A badge for the middle of a toy tank's sloping nose, shaped like a small shield that points down the slope.

- It sits on one stud, 4.82 mm across and 1.7 mm high. The stud is the datum.
- The stud stands in a block 7.8 mm wide. Beams on both sides lie 0.2 mm lower.
- Armour to the left and right begins 12 mm from the stud; a tile down the slope ends 16 mm from it.
- It should cover the block's full width.
- Children handle it, so its corners must be soft, and it comes off with about 6 N.
- 50,000 a year.

There is room to spare, so the look decides the outline: five-sided, 10 mm wide and about 12 mm long, with its rounded point 7 mm below the stud. At 10 mm it hides the block and laps 0.9 mm over each beam, which lies low enough not to lift it.

It is 3.2 mm thick, one plate of the block system. The seat is 2 mm deep and leaves 1.2 mm of skin above the stud. It is a rounded square that grips along four lines.

The five side edges are rounded to 1.5 mm and the walls lean in by 3°, which softens the badge and helps it out of the mould. Moulded ABS needs only a plain two-part tool with its parting at the underside. A single stud cannot stop the badge from being twisted; I accept that, since a child can turn it straight again.

The part in CadQuery (millimetres):

```python
"""Shield tile."""

import cadquery as cq

PITCH = 8
HALF = PITCH / 2
HOLE = 4.8
SOCKET_DEEP = 2
SEAT_CORNER = 2.1  # a seat is a rounded square that touches its stud only along the middle of each flat, and holds it with about 6 N
PLATE = 3.2
SHIELD = 5


def stud_socket():
    """A seat for a stud, from z = 0 up."""
    return cq.Workplane("XY").rect(HOLE, HOLE).extrude(SOCKET_DEEP).edges("|Z").fillet(SEAT_CORNER)


part = (
    cq.Workplane("XY")
    .polyline([(-1.5 * SHIELD, 0), (-HALF, -SHIELD), (SHIELD, -SHIELD), (SHIELD, SHIELD), (-HALF, SHIELD)])
    .close()
    .extrude(PLATE, taper=3)
    .edges("not #Z")
    .fillet(1.5)
    .cut(stud_socket())
)

result = part
```
